Below a mobile robot's scanner slot, the nose needs a cover that wraps round to both flanks. It will be bumped and leaned on: allow 300 N. Position x is from the centre, y rearward from the drive axle, z from the floor.

The outside follows an eight-sided plan: a nose 376 wide at y −490, corner faces at 35°, flanks at x ±345. Its upper edge is the slot's, z 181; from there the nose leans in by 2.5° downward. Keep 40 mm off the floor.

The seam to each side skin is an arc, y −184 at z 44 and z 380, bulging to −215 at z 212; the two skins share its 1 mm gap equally. Threads behind are M5: flanks y −210, z 64 and y −236, z 161; nose x ±165, 29 mm below the slot's edge.

A low laser at y −426 looks out at z 62 and needs 125° free. We build 600 a year, without press dies.

Without dies, this must come from one flat blank. I laser-cut it from 4 mm 5052-H32, which bends well, and powder-coat it. The nose corners are bent on the brake to an outside radius of 20. The flank corners are rolled to 90.

The lower edge is at z 44. For the laser it has a notch up to z 76, 234 wide at the top and 270 at the bottom, with 12 mm corners. At z 62 its half-width is 125 mm, 59 mm ahead of the laser, which leaves 130° free.

Above the notch 105 mm of skin remains. Between the nose screws, 330 mm apart, 300 N gives 300 × 330 / 4 × 6 / (105 × 16) = 88 MPa, under half of yield, even with nothing behind it.

The rear edges follow the seam arcs, half a millimetre short of them. All six M5 screws are countersunk flush.

The part in build123d (millimetres):

```python
"""Lower front skin."""

import math
from build123d import *

HALF_W = 345
NOSE = -490
FLAT_HALF, CHAMFER = 188, 35  # half the flat nose and tail, and the angle of the corner faces
CHEEK_R = 90
NOSE_R = 20
SKIN, SKIRT, SKIN_TOP, SEAM = 4, 44, 380, 1
LOWER_LEAN = 2.5
SLOT_LOW = 181
FRONT_SEAM, REAR_SEAM = (-184, -215), (213, 251)  # y at the ends and in the middle of each arc
NOTCH_TOP, NOTCH_HALF, NOTCH_R = 76, (117, 135), 12
LOWER_SCREWS = [(-210, 64), (-236, 161)]
NOSE_SCREW_X = 165
LOWER_NOSE_DOWN = 29
CLEAR = {3: 3.4, 4: 4.5, 5: 5.5, 6: 6.6, 8: 9, 10: 11}
SUNK = 2.24  # a countersunk head's diameter over its thread's
SIDES = (1, -1)


def tan(degrees):
    return math.tan(math.radians(degrees))


def face_at(origin, normal):
    """A place whose z stands out along normal."""
    return Plane(origin=origin, x_dir=(0, 1, 0) if normal[0] else (1, 0, 0), z_dir=normal).location


LOWER_FACE = Plane(origin=(0, NOSE, SLOT_LOW), x_dir=(1, 0, 0), z_dir=(0, -tan(LOWER_LEAN), 1))


def on_face(face, x, along, inside=0):
    """A place on a nose face, with z pointing out of the robot."""
    return face.location * Location((x, inside, along), (90, 0, 0))


LOWER_NOSE_PLACES = [(s * NOSE_SCREW_X, -LOWER_NOSE_DOWN) for s in SIDES]


def side_places(points):
    return [face_at((s * HALF_W, y, z), (s, 0, 0)) for s in SIDES for y, z in points]


def outline(*corners):
    """A closed outline through (x, y) or (x, y, corner radius)."""
    with BuildSketch(mode=Mode.PRIVATE) as sketch:
        with BuildLine():
            Polyline(*[c[:2] for c in corners], close=True)
        make_face()
        for x, y, radius in (c for c in corners if len(c) > 2):
            fillet(sketch.vertices().sort_by_distance((x, y, 0))[0], radius)
    return sketch.sketch


def symmetric(*half):
    """An outline from its corners on the +x side."""
    return outline(*half, *[(-c[0], *c[1:]) for c in reversed(half) if c[0]])


def end_corners(y, way, inset, side_r):
    """The two +x corners of the nose (way 1) or tail (way -1) whose outside lies at y."""
    flat = FLAT_HALF - inset * tan(CHAMFER / 2)
    side = y + way * (inset + (HALF_W - inset - flat) * tan(CHAMFER))
    return [(flat, y + way * inset, max(NOSE_R - inset, 10)), (HALF_W - inset, side, max(side_r - inset, 10))]


def wrap(y, way, side_r, depth):
    """The section of a skin that wraps one end of the robot."""
    with BuildSketch(mode=Mode.PRIVATE) as section:
        add(symmetric(*end_corners(y, way, 0, side_r), (HALF_W, y + way * depth)))
        add(symmetric(*end_corners(y, way, SKIN, side_r), (HALF_W - SKIN, y + way * (depth + 1))), mode=Mode.SUBTRACT)
    return section.sketch


def between_seams(grow):
    """What the side skin covers, seen from the side, reaching grow past the middle of each seam."""
    middle, past = (SKIRT + SKIN_TOP) / 2, 10
    with BuildSketch(mode=Mode.PRIVATE) as area:
        with BuildLine():
            for (end, belly), way in ((FRONT_SEAM, -1), (REAR_SEAM, 1)):
                y = end + way * grow
                ThreePointArc((y, SKIRT), (belly + way * grow, middle), (y, SKIN_TOP))
            for z, out in ((SKIRT, -past), (SKIN_TOP, past)):
                Polyline((FRONT_SEAM[0] - grow, z), (FRONT_SEAM[0] - grow, z + out), (REAR_SEAM[0] + grow, z + out), (REAR_SEAM[0] + grow, z))
        make_face()
    return area.sketch


with BuildPart() as skin:
    extrude(LOWER_FACE * wrap(0, 1, CHEEK_R, 400), 220, both=True)
    with BuildSketch(Plane.YZ):
        add(outline((NOSE - 10, SKIRT), (0, SKIRT), (0, SLOT_LOW), (NOSE - 10, SLOT_LOW)))
        add(between_seams(SEAM / 2), mode=Mode.SUBTRACT)
    extrude(amount=HALF_W + 1, both=True, mode=Mode.INTERSECT)
    ledge = NOTCH_HALF[1] + 20
    notch = symmetric((ledge, SKIRT - 5), (ledge, SKIRT), (NOTCH_HALF[1], SKIRT, NOTCH_R), (NOTCH_HALF[0], NOTCH_TOP, NOTCH_R))
    extrude(Plane.XZ.offset(-NOSE) * notch, 20, both=True, mode=Mode.SUBTRACT)  # for the low laser
    with Locations(*side_places(LOWER_SCREWS), *[on_face(LOWER_FACE, *p) for p in LOWER_NOSE_PLACES]):
        CounterSinkHole(CLEAR[5] / 2, SUNK * 5 / 2, SKIN + 1, 90)

result = skin.part
```
